At the back of a warehouse robot, this cover closes the battery hatch, which is 306 mm wide and reaches from 42 to 252 mm above the floor. Four M5 screws hold it, at ±135 mm from the centre line, 36 and 270 mm up. It must lift off over parts that stay in place and stick out through it: feet ±115 mm wide, with screws up to 49 mm high, a bracket ±85 mm wide up to 109 mm, a guard ±35 mm wide up to 150 mm, and a scanner ±30 mm wide up to 195 mm. A safety edge ±300 mm wide stays too, 42 mm behind the door and 38 to 68 mm up, so the door is drawn back 10 mm, lifted 50 and only then taken away. A hood, ±47 mm wide, is carried on its outer face from 200 to 245 mm. The battery's warmth must get out. Dry indoor use, no load but handling; 200 a year.

The door only covers, so 2 mm DC01 sheet is stiff enough, and a flat laser-cut blank needs no bends. It is 326 mm wide and reaches from 30 to 280 mm, which overlaps the hatch by 10 mm at the sides and takes in all four screws.

One stepped cut-out, open at the bottom, follows the parts that stay: ±118 mm up to 52 mm, ±87 mm up to 111, and ±37 mm up to 198. That leaves 2 mm around the bracket and 7 mm beside the scanner, and no lead has to be unplugged from the door.

Ten slots of 80 x 5 mm let out warm air, about 39 cm² in all. They sit high, where the warm air gathers, and in two groups at ±100 mm, clear of the hood. The edges are broken by 0.3 mm, since hands lift this sheet.

The model, in CadQuery:

```python
"""Battery door, drawn flat: x runs from the centre line, y is the height above the floor, and z = 0 is the outer face."""

import cadquery as cq

SKIN = 2                        # thickness of the sheet
EDGE_BREAK = 0.3                # brushed on both faces before coating
Z_SCANNER = 109
Z_BASE = 30
BASE_T = 12
Z_FLOOR = Z_BASE + BASE_T
Z_RAIL_FITTINGS = 270                   # height of the upper screws
DOOR_SCREW_X = 135
DOOR_HALF = 163
Z_DOOR = 280
TAIL_HALF = 85
TAIL_FOOT = 115
GUARD_HALF = 35
Z_HOOD = 200
CLEAR = {3: 3.4, 4: 4.5, 5: 5.5, 6: 6.6, 8: 9, 10: 11}


def pair(x, *rest):
    return [(x, *rest), (-x, *rest)]


def plate(points, thickness):
    """A polygonal plate; a third number rounds that corner."""
    body = cq.Workplane("XY").polyline([p[:2] for p in points]).close().extrude(thickness)
    for x, y, radius in [p for p in points if len(p) == 3]:
        body = body.edges(cq.selectors.NearestToPointSelector((x, y, thickness / 2))).fillet(radius)
    return body


def both_halves(points):
    """The right half of an outline, and its mirror image."""
    return [*points, *[(-p[0], *p[1:]) for p in reversed(points)]]


VENT = 5
VENT_PITCH = 9
DOOR_SCREWS = pair(DOOR_SCREW_X, Z_RAIL_FITTINGS) + pair(DOOR_SCREW_X, Z_BASE + BASE_T / 2)
TAIL_ROOM = TAIL_FOOT + 3

right = [(DOOR_HALF, Z_DOOR, 6), (DOOR_HALF, Z_BASE, 4), (TAIL_ROOM, Z_BASE), (TAIL_ROOM, Z_FLOOR + 10, 3), (TAIL_HALF + 2, Z_FLOOR + 10, 3),
         (TAIL_HALF + 2, Z_SCANNER + 2, 3), (GUARD_HALF + 2, Z_SCANNER + 2, 3), (GUARD_HALF + 2, Z_HOOD - 2, 3)]

vents = (
    cq.Workplane("XY")
    .pushPoints([p for row in range(-2, 3) for p in pair(100, 222 + row * VENT_PITCH)])
    .slot2D(80, VENT)
    .extrude(SKIN)
)
screw_holes = cq.Workplane("XY").pushPoints(DOOR_SCREWS).circle(CLEAR[5] / 2).extrude(SKIN)

# Chamfers outline and cut-outs, but not round holes, on both faces
door = (
    plate(both_halves(right), SKIN)
    .cut(vents)
    .faces("|Z").edges().chamfer(EDGE_BREAK)
    .cut(screw_holes)
)

result = door
```
